This part closes the lower end of a vertical servo cylinder and steadies it against a steel channel. Quantity 400 a year.

Datum: the centre of the barrel's end face, z up into the barrel, y toward the channel's web. The barrel is Ø75, tapped for four M4 on Ø60 at 45° to the axes. The rod is Ø40. Its guide sleeve has a flange Ø52.9 x 3 to be trapped here, and below that sits a wiper 40 x 48 x 4.

The web's face is at y = 55, drilled for two M8 at x = ±27, z = -2.5. The channel is 80.3 wide inside. A cable plug, 32 wide and 12.8 thick, must pass up and down along the web, on the centreline. When the rod is in, its foot comes up to z = -56.

Loads: 1.6 kN sideways from any direction into the web, and 8,110 N downward at the end stop.

It is a cover with two ears. The cover is Ø75 x 10, stepped inside for the sleeve's flange, the wiper and an Ø41 rod hole. Four M4 heads sink 4.5 into its underside.

The ears reach the web at y = 55 and leave 36 between them, so the 32 mm plug passes. Each is tapped M8 from its end, 13 deep. With z = -2.5 for the screws, a thread in a 10 mm cover would break out at the top, so the ears rise 6 above the barrel's face. That part starts at y = 38.5, 1 clear of the barrel.

Side load goes straight from the sleeve's end of the barrel into the web. Square to the web, it puts about 0.8 kN on each screw. Along the web, it shears each with 0.8 kN and, acting 55 from the web's face, also pulls one of them with up to 1.6 x 55 / 54 = 1.6 kN. An M8 holds both with ease. Milling from 6061 plate gives cover and ears in one piece. A jig places the ear threads, and the part is anodised.

The part in build123d (millimetres):

```python
"""Leg nose."""

import math
from build123d import *

PITCH = {3: 0.5, 4: 0.7, 5: 0.8, 6: 1, 8: 1.25, 10: 1.5, 20: 2.5}
CLEAR = {3: 3.4, 4: 4.5, 5: 5.5, 6: 6.6, 8: 9, 20: 20.5}
COUNTERBORE = {4: 7.5, 5: 9.5, 8: 14.5}
TAP_RUNOUT = 3.5  # drilled on past the thread of a blind hole
TOP_W = 576
NOSE_T = 10
SLEEVE_FLANGE_D = 53
SLEEVE_FLANGE_T = 3
WIPER_W, WIPER_T, NOSE_PLAY = 4, 4, 1
LEG_Y = 368
LEG_HEAD = 80
LEG_BARREL_D = 75
LEG_ROD_D = 40
LEG_PCD = 60
LEG_NOSE_SINK = 4.5
CHANNEL_T = 3
CHANNEL_R = 3
ADAPTER_T = 22
CHANNEL_BACK = LEG_Y - TOP_W / 2 - ADAPTER_T  # from the cylinder's axis to the back of the web
WEB_BOLTS = (54, 56)
EAR_Y, EAR_FACE, EAR_H, EAR_GAP, EAR_R, EAR_BOLT_Z, EAR_THREAD, EAR_RUNOUT = 38, 38.5, 6, 36, 9, -2.5, 13, 2.5  # the nose's ears carry side load into the web
BOTH = (1, -1)


def polar(d, angles):
    return [(d / 2 * math.cos(math.radians(a)), d / 2 * math.sin(math.radians(a))) for a in angles]


DIAGONAL = (45, 135, 225, 315)


def outline(corners, plane=Plane.XY):
    """A closed sketch through corners (u, v) or (u, v, radius)."""
    with BuildSketch(plane) as shape:
        with BuildLine():
            Polyline(*[c[:2] for c in corners], close=True)
        make_face()
        for radius in {c[2] for c in corners if len(c) > 2}:
            spots = [c for c in corners if c[2:] == (radius,)]
            fillet([v for v in shape.vertices() if any(math.dist((v.X, v.Y), c[:2]) < 1e-4 for c in spots)], radius)
    return shape.sketch


def half(corners):
    """Half the section of a round piece, as (radius, z)."""
    return outline(corners, Plane.XZ)


def blind_thread(d, depth, runout=TAP_RUNOUT):
    """A tapped blind hole into -z, with the drilled room under the tap."""
    core = (d - PITCH[d]) / 2
    with BuildPart() as hole:
        revolve(half([(0, 0), (d / 2, 0), (d / 2, -depth), (core, -depth), (core, -depth - runout), (0, -depth - runout - 0.6 * core)]), Axis.Z)
    return hole.part


def facing(point, normal, along=None):
    """The place at point whose z is normal."""
    return Location(Plane(origin=point, x_dir=along, z_dir=normal))


EAR_BOLTS = [(s * WEB_BOLTS[0] / 2, EAR_BOLT_Z) for s in BOTH]
LEG_NOSE_HOLES = polar(LEG_PCD, DIAGONAL)


def nose_bore(rod):
    """Steps for the sleeve's flange, the wiper and the rod, as (radius, z)."""
    wiper, step = rod / 2 + WIPER_W, -SLEEVE_FLANGE_T - WIPER_T
    return [(SLEEVE_FLANGE_D / 2, 0), (SLEEVE_FLANGE_D / 2, -SLEEVE_FLANGE_T), (wiper, -SLEEVE_FLANGE_T), (wiper, step), ((rod + NOSE_PLAY) / 2, step), ((rod + NOSE_PLAY) / 2, -NOSE_T)]


EAR_END = CHANNEL_BACK - CHANNEL_T
EAR = [(LEG_BARREL_D / 2, EAR_END, CHANNEL_R), (EAR_GAP / 2, EAR_END, 2), (EAR_GAP / 2, EAR_Y, EAR_R)]
EARS = EAR + [(-p[0], *p[1:]) for p in reversed(EAR)]

r = LEG_BARREL_D / 2
with BuildPart() as nose:
    with BuildSketch(Plane.XY.offset(-NOSE_T)):
        add(outline([(-r, 0), (r, 0), *EARS]))
        Circle(r)
    extrude(amount=NOSE_T + EAR_H)
    with Locations((0, EAR_FACE, 0)):
        Box(LEG_HEAD, LEG_HEAD, EAR_H, align=(Align.CENTER, Align.MAX, Align.MIN), mode=Mode.SUBTRACT)
    revolve(half([(0, 0), *nose_bore(LEG_ROD_D), (0, -NOSE_T)]), Axis.Z, mode=Mode.SUBTRACT)
    with Locations(*[facing((x, y, -NOSE_T), (0, 0, -1)) for x, y in LEG_NOSE_HOLES]):
        CounterBoreHole(CLEAR[4] / 2, COUNTERBORE[4] / 2, LEG_NOSE_SINK)
    with Locations(*[facing((x, EAR_END, z), (0, 1, 0)) for x, z in EAR_BOLTS]):
        add(blind_thread(8, EAR_THREAD, EAR_RUNOUT), mode=Mode.SUBTRACT)

result = nose.part
```
